One end of a long rotating brush has to be driven by a gear motor, and this part joins the two. The motor's shaft is 15 mm in diameter and stands 30 mm out of a 20 mm shoulder; its 5 mm wide key is 25 mm long and reaches 9.5 mm from the axis. The brush's stainless tube, 32 mm outside with a 1.5 mm wall, begins 23 mm from that shoulder and has a 5 mm cross hole 27 mm from its end. Torque is 7 N m, 14 at peak, either way at 300 rpm. The brush must slide off the shaft for replacement. Outdoors, dusty; 600 a year.

Everything here is concentric, so the part is turned, from 6061. A 32 mm nose fills the 23 mm between shoulder and tube, and a 28.6 mm spigot goes 39 mm into the tube. A 5 mm cross hole lines up with the tube's for a spring pin. At 14 N m that pin presses on each side of the tube with about 460 N, or 61 MPa on the 1.5 mm wall, which stainless bears.

The bore is 15.1 mm, so the brush slides on and off the shaft by hand, and 32 mm deep, so the 30 mm shaft does not bottom. The keyway reaches 9.8 mm from the axis and leaves at least 4 mm of wall outside it. Behind the bore the plug opens to 20 mm, about as far out as the keyway, so the broach hardly cuts there. Over some 20 mm of key and 2 mm of height the peak torque gives 47 MPa, within what 6061 takes.

The part in FreeCAD (millimetres):

```python
"""Drive plug. z runs from the motor into the tube; the motor's shoulder lies at z = -18, and the tube begins at z = 5."""

import FreeCAD as App
import Part
from FreeCAD import Vector

Y = Vector(0, 1, 0)
Z = Vector(0, 0, 1)
LEAD_IN = 0.5
HEAD_Y = 2050
TUBE_D = 32
TUBE_L = 2000
PIN_D = 5
PLUG_D, PLUG_L, PLUG_FLANGE, PLUG_PIN = 28.6, 44, 5, 32
PLUG_BORE = 20
DRIVE_BORE, DRIVE_BORE_L = 15.1, 32  # slides on the motor's keyed shaft
SECTION_L, SECTION_GAP = TUBE_L + 2 * PLUG_FLANGE, 25
SECTION_Y = SECTION_GAP + SECTION_L / 2
SHAFT_KEY_W = 5
SHAFT_KEYWAY_TO = 9.8
WALL = 8
SHOULDER_H = 5
DRIVE_NOSE = HEAD_Y + WALL - SHOULDER_H - SECTION_Y - SECTION_L / 2


def turned(outline):
    """The half section of a round piece, as (diameter, z) corners."""
    points = [Vector(d / 2, 0, z) for d, z in outline]
    return Part.Face(Part.makePolygon(points + points[:1]))


def plug_body(start, bore, length):
    c = LEAD_IN
    half = turned([(bore, start), (TUBE_D, start), (TUBE_D, PLUG_FLANGE), (PLUG_D, PLUG_FLANGE), (PLUG_D, PLUG_L - 2 * c), (PLUG_D - 4 * c, PLUG_L),
                   (PLUG_BORE, PLUG_L), (PLUG_BORE, start + length), (bore, start + length)])
    plug = half.revolve(Vector(0, 0, 0), Z, 360)
    pin_l = PLUG_D + 1
    pin = Part.makeCylinder(PIN_D / 2, pin_l, Vector(0, -pin_l / 2, PLUG_PIN), Y)
    return plug.cut(pin)


plug = plug_body(-DRIVE_NOSE, DRIVE_BORE, DRIVE_BORE_L)
keyway = Part.makeBox(SHAFT_KEYWAY_TO, SHAFT_KEY_W, DRIVE_NOSE + PLUG_L, Vector(0, -SHAFT_KEY_W / 2, -DRIVE_NOSE))

result = plug.cut(keyway).removeSplitter()
Part.show(result)
```
